- Cross tie inside a long, low lifting arm. It keeps two lengthwise webs upright and square under a thin deck.
- The webs' facing sides are 282 mm apart, and their lower edges lie 74 mm or more below the deck. Both webs and the deck are steel plates, joined by welding.
- The deck is 4 mm thick. The cage bears on it outside the webs, with 2.45 kN a side, so the tie normally carries no direct load but must stop the webs from leaning. A cage that stands more than 15 mm off to one side rides on stops between the webs until it is set down again. They are 35 mm wide, with their middles 100 mm from the arm's, and one lies across a tie: allow 2.45 kN there.
- Sensor cables, up to 6 mm thick, run lengthwise through this bay, within 80 mm of its middle and 20 to 30 mm below the deck. They are laid after welding.
- Nothing may hang below the webs.
- Two per arm, 100 a year.

To stop the webs leaning, the tie needs height at its ends more than weight in its middle. So it is a flat plate, 282 wide, 62 high and 8 thick, laser-cut from S355 and welded to the deck and both webs. Its lower edge stays at least 12 mm above theirs, which protects it and leaves room for the weld.

A window 200 x 32 mm with 12 mm corners lets the cables through. It starts 16 mm below the deck and reaches 100 mm to each side, so the cables pass with room for their plugs to be fed in later.

What remains is a closed frame: 41 mm of full-height plate at each web, a 16 mm strip under the deck and a 14 mm strip below. The lower strip ties the webs together, which a notch open at the bottom would not do. The upper strip also bears a cage that rides on a stop: 2.45 kN at the stop's inner edge, 17.5 mm inside the window's end, gives at most 43 N m, or 126 MPa in a section 8 wide and 16 high, against a yield strength of 355 MPa.

CAD program (build123d, mm):

```python
"""Arm rib. y = 0 is the arm's middle, and z = 276 the deck's underside."""

from build123d import *

TIP_BOTTOM = 214
ARM_DECK = 276
WEB = 8
LINK_Y = 180
WEB_GAP = 62
INNER_WEB_Y = LINK_Y - (WEB_GAP + WEB) / 2


def outline(plane, corners):
    """A polygon; a corner (u, v, r) is rounded."""
    with BuildSketch() as sketch:
        Polygon(*[c[:2] for c in corners], align=None)
        for u, v, radius in (c for c in corners if len(c) > 2):
            fillet(sketch.vertices().sort_by_distance((u, v, 0))[0], radius)
    return plane * sketch.sketch


def slab(plane, corners, thickness, mode=Mode.ADD):
    extrude(outline(plane, corners), amount=thickness, dir=plane.z_dir, mode=mode)


def rounded(u, v, radius):
    """Corners of a rectangle over the spans u and v."""
    return [(a, b, radius) if radius else (a, b) for a, b in ((u[0], v[0]), (u[1], v[0]), (u[1], v[1]), (u[0], v[1]))]


def window(plane, centre, size, radius, depth):
    slab(plane, rounded(*[(c - s / 2, c + s / 2) for c, s in zip(centre, size)], radius), depth, Mode.SUBTRACT)


half = INNER_WEB_Y - WEB / 2
with BuildPart() as part:
    slab(Plane.YZ, rounded((-half, half), (TIP_BOTTOM, ARM_DECK), 0), WEB)
    window(Plane.YZ, (0, 244), (200, 32), 12, WEB)

result = part.part
```
